Air leaves the blower of a small vacuum robot through a rectangular spout, 18 x 15 mm outside with 7 mm of it free to grip, and should arrive slow and quiet at a foam block of 28 x 31 x 8 mm. The part between them starts at the spout's root side, ends 48 mm further along the same axis together with the foam's far face, and has no support but the blower, which shakes on rubber mounts; 100,000 are required each year.

Nothing but the blower can carry this duct, and a rigid one would rattle on the spout. A soft TPE moulding grips by itself and needs no clip or seal.

The throat is 17.2 x 14.2 mm, 0.8 mm under the spout each way, so it is stretched by about 5%. It runs straight for 8 mm to cover the 7 mm of spout.

Over the next 32 mm it widens to 26 x 29 mm. The area grows from 244 to 754 mm², so the air slows to about a third before the foam, which cuts noise and pressure loss. The last 8 mm are straight again and hold the foam, squeezed by 2 mm each way, without glue.

The wall is 1.8 mm all round, stiff enough to keep its shape and soft enough to stretch. Because the duct only widens, a plain core draws out along its length.

The model, in FreeCAD:

```python
"""Exhaust duct. A soft horn that is stretched over the blower's outlet ; z runs with the air."""

import FreeCAD as App
import Part
from FreeCAD import Vector

EXHAUST_Y = (31, 79)
EXHAUST_SIZE = (18, 15)
EXHAUST_MOUTH = (26, 29)


def centred(w, h, r, z):
    x, y = w / 2, h / 2
    a, b = x - r, y - r
    up = Vector(0, 0, 1)
    return Part.Wire([
        Part.makeLine(Vector(x, -b, z), Vector(x, b, z)),
        Part.makeCircle(r, Vector(a, b, z), up, 0, 90),
        Part.makeLine(Vector(a, y, z), Vector(-a, y, z)),
        Part.makeCircle(r, Vector(-a, b, z), up, 90, 180),
        Part.makeLine(Vector(-x, b, z), Vector(-x, -b, z)),
        Part.makeCircle(r, Vector(-a, -b, z), up, 180, 270),
        Part.makeLine(Vector(-a, -y, z), Vector(a, -y, z)),
        Part.makeCircle(r, Vector(a, -b, z), up, 270, 360),
    ])


SILENCER = (*(size + 2 for size in EXHAUST_MOUTH), 8)

length = EXHAUST_Y[1] - EXHAUST_Y[0]
throat = [size - 0.8 for size in EXHAUST_SIZE]


def horn(wall):
    sections = [centred(w + 2 * wall, h + 2 * wall, 3 + wall, z) for (w, h), z in [(throat, 0), (throat, 8), (EXHAUST_MOUTH, length - SILENCER[2]), (EXHAUST_MOUTH, length)]]
    return Part.makeLoft(sections, True, True)


duct = horn(1.8).cut(horn(0))

result = duct
Part.show(result)
```
